This piece props a server slide open so that it can't run back on someone's hands. It rides under the web of the moving member. Datum: its rivet line, x rearward, depths below the web's underside.

- Two 3 mm rivets at x 0, y ±4.5, between walls 22 mm apart.
- As the slide opens, a pin 10 mm across on the member below travels rearward past the rivets. Its top is at 2.6 mm depth; the web it stands on is at 5.6 mm.
- Fully open, the pin's front face stops at x 53. The catch must then engage by itself and block the pin's way back, against 250 N.
- A finger can reach it from below as far as x 46, and should need no more than 25 N to free it.
- It has to last a few openings a year for ten years.
- Yearly need: 100,000.

The pin itself can work the catch if it is a sloping spring leaf: the pin slides under, lifts it, passes the end, and the leaf drops in front of it. I stamp it from 0.8 mm hard 301 stainless strip.

From a riveted root the leaf slopes down at 5.5 degrees and ends at x 52, 1 mm short of the stopped pin. Its lower edge is then 5.0 mm deep, so it overlaps the pin by 2.4 mm and stays 0.6 mm off the web below.

It is 14 mm wide. Pressed 30 mm from its root, it clears the pin at about 17 N.

Closing loads it as a strut, with the tip 4.2 mm below the root: 250 N x 4.2 mm over 1.5 mm³ is about 700 MPa, which hard strip bears. The slope also makes the push drive the tip deeper instead of lifting it out. With its tip free the leaf would buckle at about 130 N, but the tip first sinks the 0.6 mm onto the web below, and propped there it stands about 1,000 N.

The part in OpenSCAD (millimetres):

```openscad
// Catch. The rivet line lies at x = 398 and the web's underside at z = 10.6; z points up, so depths run toward -z.

$fn = 96;
eps = 0.01;

INNER_T = 1.2;
TOP_Z = 11.8;
INNER_UNDER = TOP_Z - INNER_T;
INNER_TRAVEL = 410;
PIN = 10;
FRONT_PIN_X = 46;
RIVET = 3;
HOLE_PLAY = 0.1;
CATCH_X = 398;
LEAF_RIVETS_Y = [-4.5, 4.5];
LEAF_T = 0.8;
LEAF_R = 3.2;
ROOT_L = 12;
ROOT_W = 18.6;
CATCH_W = 14;
CATCH_KNEE = 406;
CATCH_SLOPE = 5.5;
LOCK_PLAY = 1;

// The front pin of the intermediate member lifts the slope; the tip drops in before it and props the rail open
z = INNER_UNDER - LEAF_T / 2;
tip = FRONT_PIN_X - PIN / 2 + INNER_TRAVEL - LOCK_PLAY;
tip_z = z - (tip - CATCH_KNEE) * tan(CATCH_SLOPE);
dx = sin(CATCH_SLOPE);  // square to the slope
dz = cos(CATCH_SLOPE);

// Centre of the bend at the knee
leaf_under = INNER_UNDER - LEAF_T;
bend_x = CATCH_KNEE - (LEAF_R + LEAF_T / 2) * tan(CATCH_SLOPE / 2);
bend_z = leaf_under - LEAF_R;
outer_r = LEAF_R + LEAF_T;
bend_steps = 4;

// Point on the bend, at an angle from the vertical
function bend_point(r, a) = [bend_x + r * sin(a), bend_z + r * cos(a)];

module catch() {
    rotate([90, 0, 0])
        linear_extrude(CATCH_W, center = true)
            polygon(concat(
                [[CATCH_X, leaf_under], [CATCH_X, INNER_UNDER]],
                [for (i = [0 : bend_steps]) bend_point(outer_r, CATCH_SLOPE * i / bend_steps)],
                [
                    [tip + LEAF_T / 2 * dx, tip_z + LEAF_T / 2 * dz],
                    [tip - LEAF_T / 2 * dx, tip_z - LEAF_T / 2 * dz]
                ],
                [for (i = [bend_steps : -1 : 0]) bend_point(LEAF_R, CATCH_SLOPE * i / bend_steps)]
            ));
}

module leaf_root() {
    translate([CATCH_X, 0, leaf_under])
        linear_extrude(LEAF_T)
            offset(r = 2) offset(delta = -2)
                square([ROOT_L, ROOT_W], center = true);
}

module leaf() {
    difference() {
        union() {
            leaf_root();
            catch();
        }
        for (y = LEAF_RIVETS_Y)
            translate([CATCH_X, y, leaf_under - eps])
                cylinder(d = RIVET + HOLE_PLAY, h = LEAF_T + 2 * eps);
    }
}

leaf();
```
